Design the rocking conductor of a 15 A toggle switch, made 500,000 times a year. It rocks 18° each way on two ridges, on uprights 0.6 mm thick and 10.3 mm apart outside, in saddles 2.6 mm wide. From that axis, the pivot of the lever lies 15.9 mm above. The lever swings 15° each way and carries a sprung plunger whose nose, of 0.8 mm radius, presses with 5.3 N at rest and 12 N in mid-throw. At one end the blade carries a contact rivet with a 1.9 mm shank, 9.4 mm out and seated 3.0 mm below the axis when closed. At the other end it lands on a stop 6.7 mm out, also 3.0 mm down. It must snap past the middle, drive the lever to each end, and give the contact about 2 N or more.

For the snap, the nose's centre must pass below the rocking axis. I hang the blade by two raised ears and sink its track 1.2 mm, so a 0.8 mm nose rides 0.4 mm below the axis and a level blade cannot stay level.

The track is a shallow cradle: its ends rise 18° from the middle through curves of 14 mm inner radius. When one end is down it lies level, flat on its contact or stop. At rest the nose presses about 4.6 mm out, so the contact gets about half the spring's force, 2.7 N before friction.

The piece is half-hard copper strip, 0.8 mm thick, from a progressive die, and silver plated for the rocking joint. The track is 4.4 mm wide, 3.5 mm². The two ears, each 2.0 mm wide, share the current through 3.2 mm². They span 10.7 mm, past the uprights' outer faces. The rivet hole is 2.0 mm.

The part in CadQuery (millimetres):

```python
"""Blade. Origin on the rocking axis, under the two raised ears. The track curves up to each end, so that the low end lies level."""

from math import cos, radians, sin, tan
import cadquery as cq

MID_SEAT = 0.7
FLOOR = 4.1
CORNER_R = 0.3  # of stamped outlines
TERMINAL_H = 11.0
CONTACT_X, TILT = 9.4, 18  # the slope is steeper than the friction angle of even a dry nose
BLADE_T, BLADE_W, BLADE_KINK, BLADE_TAIL, BLADE_END, BLADE_R = 0.8, 4.4, 3.6, 3.8, 2.2, 14
SINK = 1.2  # of the blade's track below its rocking axis: more than the nose's radius, for the snap
EAR_W, EAR_ROOT, EAR_SLOPE, EAR_R, EAR_SPAN = 2.0, 2.9, 65, 0.65, 10.7
RIVET_HOLE_D = 2.0
HEAD_H = 0.7
BASE_Z = TERMINAL_H - MID_SEAT
CONTACT_Z = BASE_Z + FLOOR + 2 * HEAD_H  # underside of the blade's low end
COS, SIN = cos(radians(TILT)), sin(radians(TILT))
mid = -SINK - BLADE_T / 2
KINK_X, KINK_Z = BLADE_KINK * COS + mid * SIN, mid * COS - BLADE_KINK * SIN  # from the rocking axis to the corner of that end
RIDGE_Z = CONTACT_Z + BLADE_T / 2 - KINK_Z  # the blade rocks here
BLADE_ARM = CONTACT_X - KINK_X  # from the kink to the contact
EAR_RUN = (SINK + BLADE_T) / tan(radians(EAR_SLOPE))


def bent(plane, points, thickness, radius):
    """The section of a strip that is bent along a middle line, with this inner radius."""
    points = [cq.Vector(x, y, 0) for x, y in points]
    r = radius + thickness / 2
    # points of the middle line with their directions: three for each bend
    line = [(points[0], (points[1] - points[0]).normalized())]
    for a, b, c in zip(points, points[1:], points[2:]):
        u, v = (b - a).normalized(), (c - b).normalized()
        half = u.getAngle(v) / 2
        setback = r * tan(half)
        crown = b + (v - u).normalized() * (r / cos(half) - r)
        line += [(b - u * setback, u), (crown, (u + v).normalized()), (b + v * setback, v)]
    line.append((points[-1], (points[-1] - points[-2]).normalized()))

    t = thickness / 2
    left = [(p.x - d.y * t, p.y + d.x * t) for p, d in line]
    right = [(p.x + d.y * t, p.y - d.x * t) for p, d in line]
    section = cq.Workplane(plane).moveTo(*right[0])
    for side in (left, right[::-1]):
        section = section.lineTo(*side[0])
        for i in range(1, len(side) - 1, 3):
            section = section.lineTo(*side[i]).threePointArc(side[i + 1], side[i + 2])
        section = section.lineTo(*side[-1])
    return section.close()


tip = (-BLADE_KINK - (BLADE_ARM + BLADE_END) * COS, mid + (BLADE_ARM + BLADE_END) * SIN)
tail = (BLADE_KINK + BLADE_TAIL * COS, mid + BLADE_TAIL * SIN)
ear = [(EAR_ROOT, mid), (EAR_ROOT + EAR_RUN, BLADE_T / 2), (EAR_SPAN / 2, BLADE_T / 2)]

ears = (
    bent("YZ", [(-y, z) for y, z in ear[::-1]] + ear, BLADE_T, EAR_R)
    .extrude(EAR_W / 2, both=True)
    .edges("|Z")
    .fillet(CORNER_R)
)
track = bent("XZ", [tail, (BLADE_KINK, mid), (-BLADE_KINK, mid), tip], BLADE_T, BLADE_R).extrude(
    BLADE_W / 2, both=True
)
rivet_hole = (
    cq.Workplane("XY", origin=(-CONTACT_X, 0, CONTACT_Z - RIDGE_Z))
    .circle(RIVET_HOLE_D / 2)
    .extrude(2 * BLADE_T, both=True)
    .rotate((0, 0, 0), (0, 1, 0), TILT)
)

result = ears.union(track).cut(rivet_hole)
```
